A 25 g depth camera in the nose of an indoor robot has to watch the floor just ahead, and this bracket aims it. Taking the base centre on the floor as datum, front −y, the deck's top is at z 264 with M4 threads at (±32,−202), and its front edge is cut back to y −228.5 below the camera; the middle of the camera's back lies at y −229.5, z 285, facing 35 degrees below horizontal, with two M3 threads 20 mm either side. The camera is 60 mm wide and 18 mm high. The robot jolts over door sills, and 1,500 brackets are needed a year.

With so light a camera, the angle is what counts. One bend sets it: a 2 mm S235 sheet, laser cut, with its back bent to 125 degrees from the foot, so the camera looks 35 degrees down.

The foot lies on the deck and the back leans forward over the deck's edge, which puts the camera where it sees past the deck. The sheet is 82 mm wide throughout, 9 mm beyond the foot screws, so the outline is a plain rectangle.

The foot holes are 4.5 mm and the camera holes 3.4 mm. They leave a little play for squaring the camera before the screws are tightened. The foot screws sit clear of the bend, so their heads lie flat.

CAD program (build123d, mm):

```python
"""Camera bracket."""

import math
from build123d import *

SIDES = (1, -1)


def both(points):
    """The points and their mirror images in x."""
    return [(side * x, *rest) for side in SIDES for x, *rest in points]


CLEAR = {3: 3.4, 4: 4.5, 5: 5.5, 6: 6.6, 10: 10.5}  # clearance holes
THIN = 2
DECK_Z, DECK_T = 260, 4
DECK_TOP = DECK_Z + DECK_T
CAMERA_Y = -229.5
CAMERA_Z = 285
CAMERA_DIP = 35
CAMERA_SCREWS, CAMERA_FEET = both([(20, 0)]), both([(32, -202)])


def sin(degrees):
    return math.sin(math.radians(degrees))


def cos(degrees):
    return math.cos(math.radians(degrees))


def tan(degrees):
    return math.tan(math.radians(degrees))


def rounded(corners):
    """A face inside the corners (x, y) or (x, y, radius)."""
    points, ends, edges = [Vector(*c[:2]) for c in corners], [], []
    for k, here in enumerate(points):
        radius = corners[k][2] if len(corners[k]) > 2 else 0
        back, on = (points[k - 1] - here).normalized(), (points[(k + 1) % len(points)] - here).normalized()
        half = back.get_angle(on) / 2
        ends.append((here + back * radius / tan(half), here + on * radius / tan(half)))
        if radius:
            edges.append(Edge.make_three_point_arc(ends[k][0], here + (back + on).normalized() * (radius / sin(half) - radius), ends[k][1]))
    edges += [Edge.make_line(ends[k - 1][1], ends[k][0]) for k in range(len(ends)) if (ends[k - 1][1] - ends[k][0]).length > 1e-6]
    face = Face(Wire(edges))
    return face if face.normal_at().Z > 0 else -face


SIGHT = Plane((0, CAMERA_Y, CAMERA_Z), x_dir=(1, 0, 0), z_dir=(0, -cos(CAMERA_DIP), -sin(CAMERA_DIP)))


def bent(line, t):
    """The section of a sheet whose middle follows the line, bent with an inside radius of one thickness."""
    points = [Vector(p) for p in line]
    lefts = [(b - a).normalized().rotate(Axis.Z, 90) for a, b in zip(points, points[1:])]
    faces = {1: [], -1: []}
    for k, point in enumerate(points):
        a, b = lefts[max(k - 1, 0)], lefts[min(k, len(lefts) - 1)]
        for side, turn in ((side, side * a.cross(b).Z) for side in SIDES):
            at = point + (a + b) * (side * t / 2 / (1 + a.dot(b)))
            faces[side].append((at.X, at.Y, 0 if abs(turn) < 1e-6 else t if turn > 0 else 2 * t))
    return rounded(faces[1] + faces[-1][::-1])


def holes(plane, places, d, depth):
    """Cuts holes of diameter d through the piece in hand, reaching that depth to both sides of the plane."""
    add([Solid.make_cylinder(d / 2, 2 * depth, Plane(plane.from_local_coords((u, v, -depth)), z_dir=plane.z_dir)) for u, v in places], mode=Mode.SUBTRACT)


foot, back = DECK_TOP + THIN / 2, SIGHT.offset(-THIN / 2)
tip = back.from_local_coords((0, 7, 0))
with BuildPart() as part:
    with BuildSketch(Plane.YZ):
        add(bent([(CAMERA_FEET[0][1] + 8, foot), (tip.Y + (tip.Z - foot) * tan(CAMERA_DIP), foot), (tip.Y, tip.Z)], THIN))
    extrude(amount=CAMERA_FEET[0][0] + 9, both=True)
    holes(Plane.XY.offset(foot), CAMERA_FEET, CLEAR[4], THIN)
    holes(back, CAMERA_SCREWS, CLEAR[3], THIN)

result = part.part
```
